When a drone's spray tank is taken off, it stands on two runners under its left and right sides, which keep the drain cap, 24.6 mm below the tank's bottom, off the ground. Each runner lies 14.5 mm below that bottom in two closed eyes of 20 mm bore and 18 mm width, 72 mm either side of the tank's middle, and a rubber cap 26 mm across is pushed 29 mm over each of its ends. A full tank weighs about 25 kg and may be set down on one end first. The tank is 326 mm long and the runners should not stick out beyond it; pesticide drips on them, and 2,000 are needed a year.

The eyes and caps ask for a plain round bar or tube, 20 mm across. A tube of 6061-T6 with a 1 mm wall, anodised against the chemicals, is light enough to fly and needs only sawing to length.

Set down on one end, each of the two runners takes half of 25 kg, 123 N. Its end stands 70 mm beyond the eye's centre, so the moment is 8.6 N m. The section has 270 mm³, which gives 32 MPa, far below what the alloy bears.

The length is 284 mm. Beyond each eye that leaves 61 mm of free tube, of which the cap takes 29, and the tank stands on a base much longer than the distance between its eyes. With the caps on, the runner still ends well inside the 326 mm tank. It has no holes: the eyes grip it and the caps keep it from sliding out.

The part in CadQuery (millimetres):

```python
"""Rail."""

import cadquery as cq

RAIL_D = 20
RAIL_WALL = 1
RAIL_L = 284

result = (
    cq.Workplane("XZ")
    .circle(RAIL_D / 2)
    .circle(RAIL_D / 2 - RAIL_WALL)
    .extrude(RAIL_L / 2, both=True)
)
```
